- Seals the joint between a keypad housing and the sloping face of a cast yoke, against rain and jets (IP65).
- Datum: a point on the yoke's face; u to the side, v up the slope.
- Yoke: the face is 95 mm wide and runs from v -22.8 to beyond 38. Its opening spans u ±44, v -19.5 to 34.4.
- Housing: flat back, wider than the yoke's face, flat up to v 36.3. Hard feet hold it 1 mm off the yoke.
- Four screws pass through feet 6.1 mm across, at u ±18, v -15 and u ±24, v 29. Cables pass between them.
- The four screws may be loaded with 15 N each by the seal.
- -20 to 50 °C; opened now and then for repair.
- 6,000 a year.

No screw should pierce the seal, so it is one closed frame that runs outside all four feet: 95 x 59 mm, with a web 4 mm wide and corners of 5 mm radius. The nearest foot stays 0.4 mm clear of it.

The web lies on about 3 mm of the yoke's rim at the sides and foot. Along the top it has only 2 mm, which is the place to watch in the spray test.

The foam is 1.5 mm thick and closes to the 1 mm gap, a squeeze of one third. Soft closed-cell EPDM then presses with about 30 kPa. Only some 850 mm² of the web is squeezed, as its inner edge overhangs the yoke's opening. That makes about 25 N, or 6 N a screw, well inside the limit. A solid rubber sheet squeezed as far would push many times harder.

A flat frame of constant thickness is cut from sheet on a steel-rule die. Self-adhesive sheet keeps it in place while the housing goes on.

CAD program (build123d, mm):

```python
"""Nose gasket."""

from math import radians, sin, tan
from build123d import *

FOAM_T = 1.5
NOSE_Y = 48


def path(corners):
    """Lines (a, b) and arcs (a, middle, b) round corners (u, v), (u, v, radius) or (u, v, -chamfer)."""
    points, eased = [Vector(*c[:2]) for c in corners], []
    for k, (p, corner) in enumerate(zip(points, corners)):
        size = corner[2] if len(corner) > 2 else 0
        a, b = (points[k - 1] - p).normalized(), (points[(k + 1) % len(points)] - p).normalized()
        half = radians(a.get_angle(b)) / 2
        if size > 0:
            eased.append((p + a * (size / tan(half)), p + (a + b).normalized() * (size / sin(half) - size), p + b * (size / tan(half))))
        else:
            eased.append((p - a * size, p - b * size))
    runs = [run for here, then in zip(eased, eased[1:] + eased[:1]) for run in (here, (here[-1], then[0]))]
    return [run for run in runs if (run[-1] - run[0]).length > 1e-6]


def outline(corners, plane=Plane.XY):
    edges = [Edge.make_line(*run) if len(run) == 2 else Edge.make_three_point_arc(*run) for run in path(corners)]
    return plane * Face(Wire(edges))


def frame(u0, u1, v0, v1, r, plane=Plane.XY, inset=0):
    u0, u1, v0, v1 = u0 + inset, u1 - inset, v0 + inset, v1 - inset
    return outline([(u, v, r and max(r - inset, 0.3)) for u, v in ((u0, v0), (u1, v0), (u1, v1), (u0, v1))], plane)


with BuildPart() as gasket:
    with BuildSketch():
        for inset, mode in ((0, Mode.ADD), (4, Mode.SUBTRACT)):
            add(frame(-NOSE_Y + 0.5, NOSE_Y - 0.5, -22.5, 36.5, 5, inset=inset), mode=mode)
    extrude(amount=FOAM_T)

result = gasket.part
```
